Under the sheet-steel top of a 337 x 317 mm box, this part carries five ceramic lamp holders and keeps the heat of 740 W of lamps off that top. From the box's centre it hangs on four M5 weld studs at (±136, ±90) mm, each with a weld foot of 6.5 mm diameter and 1 mm height. The holders, with flanges of 58 mm diameter and two M4 screws 24 mm either side of centre in y, sit at (±90, ±85) and, on spacers, at (0, 0); a thermal cut-out with M3 screws goes at (±12, -60) and an M5 earth stud at (45, 0). Holders and lamps weigh about 1.1 kg, fresh air flows through the box, and the yearly need is 50.

A folded hat section does the job in one piece: a flat deck for the holders, two legs for distance and two feet for the studs. I cut it by laser from 1.5 mm galvanised steel, which needs no paint near the lamps and conducts to earth.

The deck is 246 x 236 mm. The outer flanges reach 119 mm in x and 114 mm in y, so 4 mm remain to the ends and 1 mm to the legs' bends. The deck's lower face hangs 25 mm below the box's top, with air between.

The feet are 22 mm wide and bring the total to 290 mm, inside the box. Their holes are 7 mm, so they pass over the studs' weld feet and the carrier sits flat. Ten 5.4 mm holes take press-in M4 nuts, so the holders are screwed on from below, with no loose nut above.

CAD program (CadQuery, mm):

```python
"""Lamp carrier. Hangs by its feet from the box's top; it carries the five holders and the cut-out, and keeps their heat off the top.
Drawn upside down: z = 0 is the underside of the box's top, z runs down, and x and y are as seen from below."""

import cadquery as cq

CLEAR = {3: 3.4, 4: 4.5, 5: 5.5, 6: 6.6, 8: 9}


def grid(xs, ys):
    return [(x, y) for x in xs for y in ys]


def both(size):
    return (-size, size)


SHEET_T = 1.5
LAMPS = grid(both(90), both(85))
E27_SCREW = 24
CARRIER_W, CARRIER_L, CARRIER_H, CARRIER_FOOT, CARRIER_HOLE = 246, 236, 25, 22, 7
CARRIER_STUDS = grid(both(CARRIER_W / 2 + CARRIER_FOOT - 9), both(90))
E27_SCREWS = [(x, y + dy) for x, y in LAMPS + [(0, 0)] for dy in both(E27_SCREW)]
CUTOUT_Y = -60
CUTOUT_SCREW = 12
CLINCH_HOLE = 5.4
STUD_HOLE = 5
CARRIER_EARTH = (45, 0)


def round_bends(body, corners, radius):
    """Rounds the edges along y that pass through the corners (x, z), on both sides."""
    edges = [
        body.edges(cq.selectors.NearestToPointSelector((side * x, 0, z))).val()
        for x, z in corners
        for side in both(1)
    ]
    return body.newObject(edges).fillet(radius)


def hat(width, length, height, foot, t=SHEET_T):
    """Sheet folded square into a hat, with an inside radius of one thickness."""
    outer, inner, end = width / 2, width / 2 - t, width / 2 + foot
    right = [(inner, height - t), (inner, 0), (end, 0), (end, t), (outer, t), (outer, height)]
    left = [(-x, z) for x, z in reversed(right)]
    body = cq.Workplane("XZ").polyline(right + left).close().extrude(length / 2, both=True)
    body = round_bends(body, [(outer, t), (inner, height - t)], t)
    return round_bends(body, [(inner, 0), (outer, height)], 2 * t)


CARRIER_TOP_HOLES = [(CLINCH_HOLE, E27_SCREWS), (STUD_HOLE, [CARRIER_EARTH]), (CLEAR[3], grid(both(CUTOUT_SCREW), [CUTOUT_Y]))]

carrier = hat(CARRIER_W, CARRIER_L, CARRIER_H, CARRIER_FOOT)
carrier = carrier.cut(cq.Workplane("XY").pushPoints(CARRIER_STUDS).circle(CARRIER_HOLE / 2).extrude(SHEET_T))
for d, places in CARRIER_TOP_HOLES:
    carrier = carrier.cut(
        cq.Workplane("XY", origin=(0, 0, CARRIER_H)).pushPoints(places).circle(d / 2).extrude(-SHEET_T)
    )

result = carrier
```
